When a vertical slide nears the top of its travel, this flag must break the light of a fixed slotted sensor, at 58 mm above the slide's zero, and keep it broken up to the stop at 64 mm. With the slide at zero and a point on the midline of its rear face as datum, two M3 threads in that face lie 34 mm to the left, at 5 mm down and 11 mm up; the sensor's slot is 5 mm wide, centred 26 mm to the left, opens 10 mm behind the face and is 10 mm deep, and its light is 75 mm up. The sensor's own screw heads stand up to 19.3 mm behind the face, in the flag's path, and 200 flags are wanted each year in a housing that glue mist can enter.

The threads are in a face, and the slot runs square to it, so a strip bent once does the job. I laser-cut it from 1 mm stainless 304, which needs no coating that could build up in the slot.

The blade is centred in the slot and has 2 mm free on each side. It reaches 18 mm back from the slide's face: 8 mm into the slot, 2 mm short of its floor, and just over 1 mm clear of the sensor's screw heads.

Its upper edge decides the switching point. The light is at 75 mm and must break at 58 mm of travel, so the edge lies 17 mm up. From there the blade runs 28 mm down, which keeps the light broken to the stop and gives the foot room for both screws. The foot is 14 mm wide, and its 3.4 mm holes allow a little adjustment.

The model, in OpenSCAD:

```openscad
// Z flag.

$fn = 96;
eps = 0.01;

CLEAR_3 = 3.4;
FLAG_T = 1;
Z_SENSOR = [-26, 75];
Z_FLAG_Y = [-11, 17];
Z_FLAG_SCREWS = [for (y = [-5, 11]) [-34, y]];

// A rectangle between the given pairs of coordinates.
module rect(x, y, r = 0) {
    translate([x[0], y[0]])
        offset(r = r) offset(delta = -r)
            square([x[1] - x[0], y[1] - y[0]]);
}

// Holes down from z = 0.
module holes(points, d, depth) {
    for (p = points)
        translate([p[0], p[1], -depth - eps])
            cylinder(d = d, h = depth + 2 * eps);
}

// A sheet bent once: the outer corner at the origin, its legs along +x and -y.
module angle_section(legs, t) {
    intersection() {
        difference() {
            rect([0, 2 * legs[0]], [-2 * legs[1], 0], 2 * t);
            rect([t, 3 * legs[0]], [-3 * legs[1], -t], t);
        }
        rect([0, legs[0]], [-legs[1], 0]);
    }
}

blade = Z_SENSOR[0] + FLAG_T / 2;

difference() {
    translate([blade, Z_FLAG_Y[1], 0])
        rotate([90, 0, 0])
            linear_extrude(Z_FLAG_Y[1] - Z_FLAG_Y[0])
                mirror([1, 0]) angle_section([14, 18], FLAG_T);
    holes(Z_FLAG_SCREWS, CLEAR_3, FLAG_T);
}
```
